This is the skeleton of a robot's head, 4 kg in all, which pans with up to 6 N m. 300 a year, indoors.

Datum: pan axis at the top of the neck post; x left, y rearward, z up. The post is 30 mm across, with three M4 threads on a 9 mm radius, one straight behind.

The shells clamp on through M4 screws at (±186, −133) and (±112, 126), between faces at z 0 and 5. At z 0 their inside has a radius of 232 about (0, −46).

Two eye boards face forward from the plane y −194, centred at x ±85, z 43, on M3 posts 64 × 56 apart. Their rear sockets, at x 74 and −96, z 71, need 20 × 24 openings. A speaker hangs below (M4 at ±35, −114), an amplifier stands above (M4 at ±42, 72). Looms rise at x ±50 beside the post, through grommets made for 70 × 34 openings in 5 mm sheet. A clip on top holds the left loom (M4 at (62, −83)).

Everything mounts on two planes, one level and one upright, so a single folded sheet does it. Aluminium keeps the panned mass low. At 5 mm it fills the clamping gap of the shells and gives the M3 and M4 threads enough depth without nuts.

The level part narrows at its waist and reaches out only to the four shell screws, inside the shells' radius. At the front a wall 256 mm wide folds up with a 7 mm inner radius and ends 81 mm above the underside. The board sockets lie near that top edge, so their openings run out through it as notches.

The three post screws share 6 N m at 9 mm, which is 222 N each even without friction. Two slots of 70 × 34 mm beside the post let the looms through with room to move as the head pans. Laser cutting places all holes before the bend but four: the lower M3 holes of the eye boards, at z 15, have their edges only 1.5 mm from the bend, which would pull them oval. They are drilled and tapped after it.

The model, in FreeCAD:

```python
"""Head plate. Places are measured from the robot's origin on the floor; the brief's datum is at (0, 58, 1034), with the same axes."""

import math
import FreeCAD as App
import Part
from FreeCAD import Vector

NECK_Y = 58
HEAD_Y = 12
HEAD_Z = 1071
EYE_PITCH = 170
UP = Vector(0, 0, 1)
DOWN = Vector(0, 0, -1)
FORE = Vector(0, -1, 0)
AFT = Vector(0, 1, 0)
SIDES = (1, -1)  # left, right
CLEAR = {3: 3.4, 4: 4.5, 5: 5.5, 6: 6.6, 8: 9}  # ISO 273 medium


def circle_of(count, radius, first=0):
    turns = [math.radians(first + 360 * k / count) for k in range(count)]
    return [Vector(radius * math.cos(turn), radius * math.sin(turn), 0) for turn in turns]


def grid_of(dx, dy):
    return [(i * dx / 2, j * dy / 2) for i in (-1, 1) for j in (-1, 1)]


def drill(places, d, depth, way=DOWN, start=1.0):
    """Holes through a sheet whose face each place lies on."""
    return [Part.makeCylinder(d / 2, depth + 2 * start, place - way * start, way) for place in places]


def bend_radius(t):
    return t if t < 3 else math.ceil(1.25 * t)


def flange(edge, out, up, width, leg, t):
    """A bend and its straight leg. It starts at the middle of a sheet's edge, on the face toward which it folds."""
    r = bend_radius(t)
    side = out.cross(up)
    c = math.sqrt(0.5)

    def on(x, y):
        return edge + out * x + up * y - side * (width / 2)

    profile = Part.Wire([
        Part.Arc(on(0, 0), on(r * c, r - r * c), on(r, r)).toShape(),
        Part.makeLine(on(r, r), on(r, r + leg)),
        Part.makeLine(on(r, r + leg), on(r + t, r + leg)),
        Part.makeLine(on(r + t, r + leg), on(r + t, r)),
        Part.Arc(on(r + t, r), on((r + t) * c, r - (r + t) * c), on(0, -t)).toShape(),
        Part.makeLine(on(0, -t), on(0, 0)),
    ])
    return Part.Face(profile).extrude(side * width)


def both_sides(half):
    return [*half, *[(-x, y) for x, y in half[::-1]]]


def cut_ways(places, size, t):
    """Cable ways through a sheet whose face each place lies on."""
    r = size[1] / 2
    h = size[0] / 2 - r
    ways = []
    for place in places:
        a, b = place + Vector(r, -h, 1), place + Vector(r, h, 1)
        c, d = place + Vector(-r, h, 1), place + Vector(-r, -h, 1)
        way = Part.Wire([
            Part.makeLine(a, b),
            Part.Arc(b, place + Vector(0, h + r, 1), c).toShape(),
            Part.makeLine(c, d),
            Part.Arc(d, place + Vector(0, -h - r, 1), a).toShape(),
        ])
        ways.append(Part.Face(way).extrude(DOWN * (t + 2)))
    return ways


P_CLIP_SCREW = 12
EAR = 14
POST_BOLTS = 9
HEAD_PLATE_Z, HEAD_PLATE_T, EYE_WALL_Y = 1034, 5, -136
HEAD_PLATE_TOP = HEAD_PLATE_Z + HEAD_PLATE_T
HEAD_SCREW_R, HEAD_SCREW_TURNS = 205, (-25, 57, 123, 205)
GRILLE_Y = -56
EYE_BOARD_HOLES = (64, 56)
EYE_BOARD_RISE = 6
EYE_PLUG = (-11, 28)  # on the board's back; the wall behind it is notched
EYE_BOARDS = [Vector(side * EYE_PITCH / 2, EYE_WALL_Y, HEAD_Z + EYE_BOARD_RISE) for side in SIDES]
UNITS = {"Speaker": (Vector(0, GRILLE_Y, HEAD_PLATE_TOP), (56, 56, 28)),
         "Amplifier": (Vector(0, 130, HEAD_PLATE_TOP), (70, 50, 18))}


def ear_screws(*units):
    return [UNITS[unit][0] + Vector(side * (UNITS[unit][1][0] + EAR) / 2, 0, 0) for unit in units for side in SIDES]


HEAD_UNITS = ("Speaker", "Amplifier")
HEAD_WAY = (70, 34)
HEAD_WAYS = [Vector(side * 50, NECK_Y, HEAD_PLATE_TOP) for side in SIDES]
CLIP_SCREWS = [Vector(50 + P_CLIP_SCREW, -25, HEAD_PLATE_TOP)]
HEAD_BOLTS = [Vector(HEAD_SCREW_R * math.cos(math.radians(turn)), HEAD_Y + HEAD_SCREW_R * math.sin(math.radians(turn)), HEAD_PLATE_TOP)
              for turn in HEAD_SCREW_TURNS]
PLATE_SCREWS = [Vector(0, NECK_Y, HEAD_PLATE_TOP) + hole for hole in circle_of(3, POST_BOLTS, 90)]
EYE_POSTS = [board + Vector(x, 0, z) for board in EYE_BOARDS for x, z in grid_of(*EYE_BOARD_HOLES)]

edge = EYE_WALL_Y + HEAD_PLATE_T + bend_radius(HEAD_PLATE_T)
half = [(128, edge), (200, -92), (200, -58), (110, 20), (128, 198), (95, 198), (50, 162)]
outline = [Vector(x, y, HEAD_PLATE_Z) for x, y in both_sides(half)]
plate = Part.Face(Part.makePolygon(outline + outline[:1])).extrude(UP * HEAD_PLATE_T)

# Upright corners, except the two at the bend
corners = [e for e in plate.Edges
           if abs(e.CenterOfMass.z - HEAD_PLATE_Z - HEAD_PLATE_T / 2) < 0.01 and e.CenterOfMass.y > edge + 1]
plate = plate.makeFillet(8, corners)

plate = plate.fuse(flange(Vector(0, edge, HEAD_PLATE_TOP), FORE, UP, 256, 69, HEAD_PLATE_T)).removeSplitter()

cuts = cut_ways(HEAD_WAYS, HEAD_WAY, HEAD_PLATE_T)
for board in EYE_BOARDS:
    corner = board + Vector(EYE_PLUG[0] - 10, -1, EYE_PLUG[1] - 12)
    cuts.append(Part.makeBox(20, HEAD_PLATE_T + 2, 24, corner))
cuts += drill(EYE_POSTS, 3, HEAD_PLATE_T, AFT)
cuts += drill(HEAD_BOLTS + PLATE_SCREWS, CLEAR[4], HEAD_PLATE_T)
cuts += drill(ear_screws(*HEAD_UNITS) + CLIP_SCREWS, 4, HEAD_PLATE_T)

result = plate.cut(cuts).removeSplitter()
Part.show(result)
```
